Inside a dinosaur figure's trunk, an upright hoop of 8 mm steel bar shapes the foam skin. Something has to hold the hoop's two sides to the main frame, and that is your piece.

Measure sideways from the figure's middle. Two 40 mm wide frame tubes run lengthwise, centred at 80 mm on each side, with flat tops at one level. Just above that level the hoop's bar stands almost upright, with its middle 313.5 mm out on each side. The piece may lie against the front of the hoop, across both tubes.

Each end carries about 20 N of skin. It is sheltered from rain but not from damp. We build 24 figures a year, with one such piece in each.

A straight bar across both tubes reaches the hoop on each side and needs no fittings. From a tube's outer edge, at 100 mm, it stands out 213 mm to the hoop, so 20 N gives 4.3 N·m.

In 8 mm round bar that is 4.3 N·m / 50 mm³ = 85 MPa. A 6 mm bar would reach about 200 MPa, too near the 235 of mild steel S235.

The bar is sawn to 633 mm. Each end runs 3 mm past the middle of the hoop's bar, which gives the weld a crossing rather than a butt end. It lies on the tube tops and touches the hoop's front, so both neighbours locate it during welding. Then it is painted with the frame.

The part in build123d (millimetres):

```python
"""Trunk tie D. The bar is drawn on end: z runs along its length, which lies across the figure, and the origin is the middle of one end."""

import math
from bisect import bisect
from collections import namedtuple
from build123d import *

Form = namedtuple("Form", "rows ends pitch swells folds standing ridges blend", defaults=(None, (), (), False, (), None))


def lying(*rows):
    """Rows of a form that is the same on both sides, from (y, half width, bottom, widest line, top, fullness above, fullness below)."""
    return tuple((y, -half, half, bottom, top, mid, above, below) for y, half, bottom, mid, top, above, below in rows)


TRUNK = Form(
    lying((-850, 262, 640, 960, 1330, 2.2, 2.0), (-700, 288, 615, 1030, 1440, 2.1, 2.0), (-480, 330, 585, 1100, 1555, 1.95, 2.0), (-170, 380, 535, 1170, 1675, 1.8, 1.85), (130, 390, 540, 1200, 1690, 1.75, 1.85),
          (400, 362, 660, 1220, 1665, 1.8, 2.0), (730, 284, 870, 1240, 1590, 1.9, 2.0), (870, 232, 950, 1250, 1552, 2.0, 2.0), (940, 225, 960, 1250, 1540, 2.0, 2.0), (1165, 225, 960, 1250, 1540, 2.0, 2.0)),
    (230, 225), ((-850, 31), (-500, 37), (0, 48), (500, 58), (1165, 64)),
    (((215, -690, 1040), (90, 110, 220), 30), ((0, -790, 770), (150, 130, 90), 14), ((130, -790, 900), (50, 120, 130), 12), ((150, -150, 1560), (90, 110, 90), 18), ((150, -430, 1470), (80, 100, 80), 14)))


def flow(rows, s):
    """The row at s, on smooth curves that pass through the given rows and never overshoot them."""
    k = min(max(bisect([r[0] for r in rows], s) - 1, 0), len(rows) - 2)
    step = rows[k + 1][0] - rows[k][0]
    t, row = (s - rows[k][0]) / step, []
    for i in range(1, len(rows[0])):
        before, here, after = ((rows[j + 1][i] - rows[j][i]) / (rows[j + 1][0] - rows[j][0]) for j in (max(k - 1, 0), k, min(k + 1, len(rows) - 2)))
        p, q = (2 * here * other / (here + other) if here * other > 0 else 0 for other in (before, after))
        row.append((1 + 2 * t) * (1 - t) ** 2 * rows[k][i] + t * (1 - t) ** 2 * step * p + t * t * (3 - 2 * t) * rows[k + 1][i] + t * t * (t - 1) * step * q)
    return row


def domed(form, s):
    """The share of its full size that the domes at its ends leave of a form at s."""
    into = max(1 - (s - form.rows[0][0]) / form.ends[0], 1 - (form.rows[-1][0] - s) / form.ends[1], 0)
    return math.sqrt(max(1 - into * into, 0))


def outline(form, s, turns, wall=0):
    """Points of the form's section at s, a wall inside it. A turn of 0 is the +a side, 0.25 the +b side."""
    a0, a1, b0, b1, mid, above, below = flow(form.rows, s)
    dome, points = domed(form, s), []
    for turn in turns:
        across, up = math.cos(turn * math.tau), math.sin(turn * math.tau)
        high, full = (b1 - mid, above) if up > 0 else (mid - b0, below)
        reach = (abs(across) ** full + abs(up) ** full) ** (-1 / full)
        a, b = (a0 + a1) / 2 + ((a1 - a0) / 2 * dome - wall) * reach * across, mid + (high * dome - wall) * reach * up
        points.append(Vector(a, b, s) if form.standing else Vector(a, s, b))
    return points


def corners_at(form, s, sides, wall):
    """The corners of the hollow at s, a wall inside the skin, from the lowest one round."""
    return outline(form, s, [(k + 0.5) / sides - 0.25 for k in range(sides)], wall)


UP = (Align.CENTER, Align.CENTER, Align.MIN)
Round = namedtuple("Round", "d wall length")
Bent = namedtuple("Bent", "section points radii")  # section: (d, wall) if round, else (width in the bend, height, wall)


def bent(section, points, radius):
    return Bent(section, tuple(points), tuple(radius) if isinstance(radius, tuple) else (radius,) * (len(points) - 2))


def hoop(form, s, sides, wall, d):
    """A bar hoop that lies against the inside of the foam; its ends meet at the bottom."""
    corners = corners_at(form, s, sides, wall + d / 2 - 1)
    return bent((d, 0), [Vector(0.4, s, corners[0].Z), *corners, Vector(-0.4, s, corners[0].Z)], 2 * d)


def hoop_x(spec, z):
    """The half width of a hoop at height z."""
    return next(a.X + (b.X - a.X) * (z - a.Z) / (b.Z - a.Z) for a, b in zip(spec.points, spec.points[1:]) if a.Z < z <= b.Z)


TRUSS = 40
KEEL_Z = 1080
KEEL_TOP = KEEL_Z + TRUSS / 2
TRUNK_WALL, TRUNK_SIDES, TRUNK_BAR = 34, 12, 8
TRUNK_HOOP_YS = (-450, -170, 130, 400, 730)
TRUNK_HOOPS = [hoop(TRUNK, y, TRUNK_SIDES, TRUNK_WALL, TRUNK_BAR) for y in TRUNK_HOOP_YS]
TRUNK_TIES = [Round(TRUNK_BAR, 0, round(2 * hoop_x(spec, KEEL_TOP + TRUNK_BAR / 2) + 6)) for spec in TRUNK_HOOPS]
spec = TRUNK_TIES[3]

with BuildPart() as stock:
    Cylinder(spec.d / 2, spec.length, align=UP)
    if spec.wall:
        Cylinder(spec.d / 2 - spec.wall, spec.length, align=UP, mode=Mode.SUBTRACT)

result = stock.part
```
